- Floor of a wheeled cabinet; 60 a year. Datum: cabinet centre, z = 0 at the castors' seats (mm).
- M12 castors at (±330, ±232), up to 400 N each. Posts, 25.4 square, stand at (±284, ±284).
- Castor plates, steel, 100 square and 6.35 thick, lie on the floor at (±320, ±222), round the castors' stems, and are welded to floor and posts.
- M4 fixings, x; y:
  - transformer, 11 kg: 48, 212; 58, 222
  - lamp supply, 8 kg: -40, 260; -210, -40
  - tank, 4.7 kg: -260, -90; 60, 180
  - pump: -217, -133; -115, -45
  - filter: -259, -171; -270, -220
  - splash wall: -62; -240, 10, 240
  - earth: 310; ±42, and 330; -90
- Side panels, inside y = ±298.5: M4 at x = ±284, z = -16.
- End panels, inside x = ±398.5: M4 studs at y = 0, ±190, z = 20.
- Port nuts, 30 across, inside the front panel at y = 119 and 178, z = 45.
- Cabinet corners R 70. Leaks in front of x = -75 must drain.

The panels' fixings decide the folds. The side panels are screwed below the floor, so the side flanges turn down; the end panels' studs lie above it, so the end flanges turn up. All are 32 mm high overall, and they stiffen the sheet in both directions.

One laser-cut and bent blank of 2.66 mm DC01 does this without tooling. It carries about 25 kg of units, takes the welded posts, and is powder-coated after welding. The nuts' threads are masked, and so is the floor under the earth bar, the earth tag at (330, -90) and the splash wall's screws: the protective earth needs bare metal there.

The side flanges are 610 mm long and the end flanges 430 mm wide. They stop before the corners, where the flat floor follows the cabinet's rounding.

Twenty-six holes of 5.4 mm in the floor take pressed-in M4 nuts, so every unit is screwed down from above. Castor stems pass 12.5 mm holes, and the castor plates take their load to the posts: at 400 N the sheet alone would bend at about 235 MPa, around its yield, and the plate sees about 41. Three more 12.5 mm holes, in front of x = -75, drain leaks.

The port nuts reach down to z = 30, below the front flange's edge at 32. Two round reliefs of 36 mm cut that edge down to z = 27 and clear them.

CAD program (CadQuery, mm):

```python
"""Floor tray. z = 0 is its underside. The side flanges turn down, the end flanges up."""

import cadquery as cq

HALF_L = 400
HALF_W = 300
CORNER_R = 70
SKIN_T = 1.52
SEAM_X = 310
FITTINGS_Y = (178, 119)
FITTING_Z = 145
FITTING_RELIEF = 36  # in the floor's flange, for each port's nut
TUBE = 25.4
FLOOR_Z = 100
FLOOR_T = 2.66
FLOOR_R = 3
FLANGE_H = 32
FLANGE_HALF = 215
POST = HALF_W - 2 * SKIN_T - TUBE / 2
LOW_SCREW_Z, WRAP_STUDS_Y, WRAP_STUDS_Z = 84, (-190, 0, 190), 120
CASTORS = (330, 232)
FLOOR_UNITS = {
    "Coolant tank": dict(at=(-175, 120), screws=(85, 60)),
    "Coolant pump": dict(at=(-175, -80), screws=(42, 35)),
    "Water filter": dict(at=(-215, -245), screws=(44, 25)),
    "Lamp supply": dict(at=(110, -125), screws=(150, 85)),
    "Isolating transformer": dict(at=(130, 140), screws=(82, 82)),
}
SPLASH_X = -75
SPLASH_FLANGE = 22
SPLASH_SCREWS = (-240, 10, 240)
DRAINS = ((-330, -40), (-120, -240), (-120, 240))
EARTH_AT = (330, -90)
EARTH_BAR_AT = (310, 0)
EARTH_BAR_SCREW = 42
UP = (True, True, False)


def corners(x, y):
    return [(-x, -y), (x, -y), (x, y), (-x, y)]


def screws_of(unit):
    u, v = unit["at"]
    return [(u + x, v + y) for x, y in corners(*unit["screws"])]


def splash_screws():
    return [(SPLASH_X + SPLASH_FLANGE - 9, y) for y in SPLASH_SCREWS]


def floor_nuts():
    return [EARTH_AT, *earth_bar_screws(), *splash_screws(), *(p for unit in FLOOR_UNITS.values() for p in screws_of(unit))]


def earth_bar_screws():
    return [(EARTH_BAR_AT[0], EARTH_BAR_AT[1] + v) for v in (-EARTH_BAR_SCREW, EARTH_BAR_SCREW)]


x, y, out = HALF_L - SKIN_T, HALF_W - SKIN_T, FLOOR_R + FLOOR_T

floor = (
    cq.Workplane("XY")
    .box(2 * (x - out), 2 * (y - out), FLOOR_T, centered=UP)
    .edges("|Z")
    .fillet(CORNER_R - out - 2)
)

# Side flanges, turned down
side_l = 2 * (SEAM_X - 5)
side_foot = cq.Workplane("XY", origin=(0, 0, FLOOR_T - FLANGE_H))
side_inner = (
    side_foot.box(side_l, 2 * (y - FLOOR_T), FLANGE_H - FLOOR_T, centered=UP)
    .edges("|X and >Z")
    .fillet(FLOOR_R)
)
sides = (
    side_foot.box(side_l, 2 * y, FLANGE_H, centered=UP)
    .edges("|X and >Z")
    .fillet(out)
    .cut(side_inner)
)

# End flanges, turned up
end_inner = (
    cq.Workplane("XY", origin=(0, 0, FLOOR_T))
    .box(2 * (x - FLOOR_T), 2 * FLANGE_HALF, FLANGE_H - FLOOR_T, centered=UP)
    .edges("|Y and <Z")
    .fillet(FLOOR_R)
)
ends = (
    cq.Workplane("XY")
    .box(2 * x, 2 * FLANGE_HALF, FLANGE_H, centered=UP)
    .edges("|Y and <Z")
    .fillet(out)
    .cut(end_inner)
)

# Holes in the floor
castor_holes = (
    cq.Workplane("XY")
    .pushPoints([*corners(*CASTORS), *DRAINS])
    .circle(12.5 / 2)
    .extrude(FLOOR_T)
)
nut_holes = cq.Workplane("XY").pushPoints(floor_nuts()).circle(5.4 / 2).extrude(FLOOR_T)

# Holes in the flanges
side_holes = (
    cq.Workplane("XZ")
    .pushPoints([(u, LOW_SCREW_Z - FLOOR_Z) for u in (-POST, POST)])
    .circle(5.4 / 2)
    .extrude(HALF_W, both=True)
)
end_holes = (
    cq.Workplane("YZ")
    .pushPoints([(v, WRAP_STUDS_Z - FLOOR_Z) for v in WRAP_STUDS_Y])
    .circle(5 / 2)
    .extrude(HALF_L, both=True)
)
reliefs = (
    cq.Workplane("YZ", origin=(-x, 0, 0))
    .pushPoints([(v, FITTING_Z - FLOOR_Z) for v in FITTINGS_Y])
    .circle(FITTING_RELIEF / 2)
    .extrude(FLOOR_T)
)

result = (
    floor.union(sides)
    .union(ends)
    .cut(castor_holes)
    .cut(nut_holes)
    .cut(side_holes)
    .cut(end_holes)
    .cut(reliefs)
)
```
